A vacuum pump's outlet needs a dust cover for storage and transport, which the user pulls off by hand and may push on again. The outlet is a KF25 flange: 40 mm outside, with a cylindrical rim 3 mm thick from its face, then a back that slopes 15° down to a 28 mm tube. Behind it, 13.5 mm from the face, stands a 38 mm collar that the cover must not reach. It sees no vacuum and no load but handling, at room temperature. 400 a year are required.

The cover has to stretch over a rim and grip behind it, so I choose soft LDPE. It also lets an inward bead strip off a plain mould core. The tool then needs no moving sides, which matters at 400 a year.

The bore is 40.4 mm at the floor, a loose fit on the flange. The bead narrows to 39 mm, 3.7 mm from the face and so just behind the 3 mm rim, where it catches by 0.5 mm a side. Stripping it off the core stretches it about 4%.

Floor and wall are both 1.5 mm, so they cool evenly. The wall has 1° of draft, and the floor's corner is rounded inside and out. At 8 mm overall the cap stays well short of the collar.

CAD program (OpenSCAD, mm):

```openscad
// Foreline cap.

$fn = 180;

KF_D = 40;
KF_RIM = 3;
CAP_WALL = 1.5;
CAP_DRAFT = 1;
CAP_BEAD = 0.5;
FORE_CAP_H = 8;

flange_d = KF_D;
height = FORE_CAP_H;
bead = KF_RIM + 0.7;

rim = height - CAP_WALL;
inside = flange_d + 0.4;
outside = inside + 2 * CAP_WALL;
flare = 2 * height * tan(CAP_DRAFT);

function unit(v) = v / norm(v);

// Arc of radius r that rounds corner p between its neighbours a and b.
function fillet(a, p, b, r, steps = 16) =
    let (
        u = unit(a - p),
        v = unit(b - p),
        w = unit(u + v),
        s = unit(u - v),
        half = acos(u * w),
        centre = p + w * r / sin(half),
        turn = 90 - half
    )
    [for (i = [0 : steps])
        let (t = turn * (1 - 2 * i / steps))
        centre + r * (s * sin(t) - w * cos(t))];

// Half section of the cap, as [radius, height].
module section() {
    bottom = [0, -CAP_WALL];
    outer = [outside / 2, -CAP_WALL];
    outer_rim = [(outside + flare) / 2, rim];
    bead_foot = [(inside + flare / 2) / 2, bead - 1];
    inner = [inside / 2, 0];
    floor_centre = [0, 0];

    polygon(concat(
        [bottom],
        fillet(bottom, outer, outer_rim, 1.5 * CAP_WALL),
        [
            outer_rim,
            [(inside + flare) / 2, rim],
            [(inside + flare / 2) / 2, bead + 1],
            [flange_d / 2 - CAP_BEAD, bead],
            bead_foot
        ],
        fillet(bead_foot, inner, floor_centre, CAP_WALL / 2),
        [floor_centre]
    ));
}

rotate_extrude() section();
```
